We need a loose spring that holds a silicon wafer down in its closed carrier. Datum: the wafer's back, and the carrier's axis.

The wafer is 100 mm across with one flat, 47.3 mm from its centre, at any angle; it can lie 0.75 mm off centre. Press on it inside that flat. A wall at R50.75 surrounds the spring. The lid's flat underside ends 4.2 mm up. It comes down turning through 20°, and its thread catches from 2 mm higher, so a free spring must be lower than 6.2 mm. The turning must not rub the wafer.

New, it should press with 3 to 6 N, and after a year still with 1 N. At fairs it also stands in a 100 mm recess and carries the 9.5 g wafer on top. It is washed in isopropanol and kept at 5 to 55 °C. Make it cheap: 100,000 a year.

A shallow dome with eight arms gives a soft spring in 4.2 mm of height. Free it is 5.7 mm high, so closing squeezes it 1.5 mm and the lid's thread still catches. I estimate 4.6 N new and a third after long storage, both to be tested.

It is polypropylene, injection moulded already domed. The arms are 8.3 mm wide and 1.4 mm thick. With a rigid hub they would strain 3 × 1.4 × 1.5 / (2 × 18.5²) = 0.9%, and the hub's own flexing lowers that. Crotches of 9 mm radius spread the bending at the roots.

The arms press through rounded heels near R44.5, inside the flat, while the tapered toes run on to R49.4 so that the wall centres the spring. The lid bears on the flat hub, R20, at less than half the heels' lever, so slip happens there, not at the wafer. The same hub carries the wafer on show.

CAD program (FreeCAD, mm):

```python
"""Spider spring."""

import math

import FreeCAD as App
import Part
from FreeCAD import Vector

DIMPLE_D = 6  # sinks the scar of a centre gate
DIMPLE_DEPTH = 0.4
ARMS = 8
ARM_W = 8.3
SPIDER_R = 49.3
SPIDER_H = 5.7
SPIDER_T = 1.4
TIP_T = 0.9
TIP_R = 1
HEEL_R = 44  # the arms bear on rounded heels, which stay inside the wafer's flat; the tips lift clear
HEEL_BLEND = 6
CROTCH_R = 9  # between the arms
HUB_R = 20  # the flat on whose edge the lid presses
SPIDER_EDGE = SPIDER_R + 0.15  # the toe ends just past the tips' corners
AXIS = Vector(0, 0, 1)


def dimple(z):
    """A shallow cone round a centre gate, to be sunk into a top face at z."""
    return Part.makeCone(DIMPLE_D / 4, DIMPLE_D / 2, DIMPLE_DEPTH, Vector(0, 0, z - DIMPLE_DEPTH))


def line(a, b):
    return Part.LineSegment(a, b).toShape()


def arc(centre, radius, a, b):
    """The short arc from a to b."""
    middle = centre + ((a - centre) + (b - centre)).normalize() * radius
    return Part.Arc(a, middle, b).toShape()


crown = SPIDER_H - SPIDER_T
dome_r = ((HEEL_R - HUB_R) ** 2 + crown ** 2) / (2 * crown)


def skin(heel_z, toe_z):
    """One side of the dome's profile: hub, arc, rounded heel and toe."""
    hub = Vector(HUB_R, 0, heel_z + crown)
    heel = Vector(HEEL_R, 0, heel_z)
    toe = Vector(SPIDER_EDGE, 0, toe_z)
    centre = hub - Vector(0, 0, dome_r)
    # The blend touches the arc from outside and the toe from above
    along = (toe - heel).normalize()
    up = Vector(-along.z, 0, along.x)
    start = heel + up * HEEL_BLEND
    offset = start - centre
    b = offset.dot(along)
    reach = dome_r + HEEL_BLEND
    blend = start + along * (math.sqrt(b ** 2 - offset.dot(offset) + reach ** 2) - b)
    on_arc = centre + (blend - centre) * (dome_r / reach)
    on_toe = blend - up * HEEL_BLEND
    return [
        line(Vector(0, 0, hub.z), hub),
        arc(centre, dome_r, hub, on_arc),
        arc(blend, HEEL_BLEND, on_arc, on_toe),
        line(on_toe, toe),
    ]


# Dome with a flat hub; it runs out in a flat, tapered toe
edges = skin(0, 0)
edges.append(line(Vector(SPIDER_EDGE, 0, 0), Vector(SPIDER_EDGE, 0, TIP_T)))
edges += reversed(skin(SPIDER_T, TIP_T))
edges.append(line(Vector(0, 0, SPIDER_H), Vector(0, 0, crown)))
dome = Part.Face(Part.Wire(edges))
dome.rotate(Vector(0, 0, 0), AXIS, 180 / ARMS)  # keeps the seam between the arms
spider = dome.revolve(Vector(0, 0, 0), AXIS, 360)

# Arms, with round crotches and blunt tips
half_w = ARM_W / 2
half_angle = math.radians(180 / ARMS)
root = (half_w + CROTCH_R) / math.tan(half_angle)
crotch = (half_w + CROTCH_R) / math.sin(half_angle)
edges = []
for i in range(ARMS):
    turn = App.Rotation(AXIS, i * 360 / ARMS)
    following = App.Rotation(AXIS, (i + 1) * 360 / ARMS)

    def at(x, y):
        return turn.multVec(Vector(x, y, -1))

    p = [
        at(root, -half_w),
        at(SPIDER_R - TIP_R, -half_w),
        at(SPIDER_R, -half_w + TIP_R),
        at(SPIDER_R, half_w - TIP_R),
        at(SPIDER_R - TIP_R, half_w),
        at(root, half_w),
        following.multVec(Vector(root, -half_w, -1)),
    ]
    edges += [
        line(p[0], p[1]),
        arc(at(SPIDER_R - TIP_R, -half_w + TIP_R), TIP_R, p[1], p[2]),
        line(p[2], p[3]),
        arc(at(SPIDER_R - TIP_R, half_w - TIP_R), TIP_R, p[3], p[4]),
        line(p[4], p[5]),
        arc(at(crotch * math.cos(half_angle), crotch * math.sin(half_angle)), CROTCH_R, p[5], p[6]),
    ]
star = Part.Face(Part.Wire(edges))
spider = spider.common(star.extrude(Vector(0, 0, SPIDER_H + 2)))
spider = spider.cut(dimple(SPIDER_H))

result = spider
Part.show(result)
```
